Where each arm leaves the drone's body there is a gap to close. Fans draw cooling air out of the body, so any leak here sucks in dust and spray past the filter.

The arm is a smooth carbon tube, 32 mm outside. It passes through the middle of a 38 mm round hole in a plastic wall 2.4 mm thick. The wall is split across the hole's middle: its two halves close on the part from above and below, after the part has been slid along the tube. Around the hole the wall is flat out to 45 mm diameter on both faces. The arm trembles slightly in flight but doesn't slide. Expect sun, crop chemicals in water, hosing, and up to 40 °C. Four go on each machine, 12,000 a year.

The ring must seal on two rigid parts that never line up exactly, so it is rubber. EPDM stands sun and water-based sprays. It is compression moulded in one piece and stripped off the core.

Its section is a groove between two lips. The groove is 2.4 mm wide to match the wall, and the lips, 2 mm thick and 43 mm across, stay on the flat round the hole. They hold the ring in place once the wall's halves close, so it needs no glue.

The bore is 31.4 mm, 0.6 mm under the tube, a stretch of 2% that still slides on by hand. The groove's floor is 38.6 mm across as moulded and 39.1 mm once the ring is stretched over the tube, so the closing halves squeeze it by 0.55 mm all round, down to the 3 mm between tube and hole. The lips' outer edges are rounded, which helps the ring out of its mould.

The part in CadQuery (millimetres):

```python
"""Arm grommet."""

import cadquery as cq

ARM_D = 32
SHELL_WALL = 2.4
ROOT_HOLE_R = 19
GROMMET_R, GROMMET_LIP = 21.5, 2


def grommet_profile(bore_r, hole_r, lip_r, wall):
    return [(bore_r, -wall - GROMMET_LIP), (lip_r, -wall - GROMMET_LIP), (lip_r, -wall), (hole_r, -wall), (hole_r, 0), (lip_r, 0), (lip_r, GROMMET_LIP), (bore_r, GROMMET_LIP)]


grommet = (
    cq.Workplane("XZ")
    .polyline(grommet_profile(ARM_D / 2 - 0.3, ROOT_HOLE_R + 0.3, GROMMET_R, SHELL_WALL))
    .close()
    .revolve(360, (0, 0), (0, 1))
    .faces("<Z").edges(cq.selectors.RadiusNthSelector(1)).fillet(0.8)
    .faces(">Z").edges(cq.selectors.RadiusNthSelector(1)).fillet(1.2)
    .faces(">Z").edges(cq.selectors.RadiusNthSelector(0)).fillet(0.5)
)

result = grommet
```
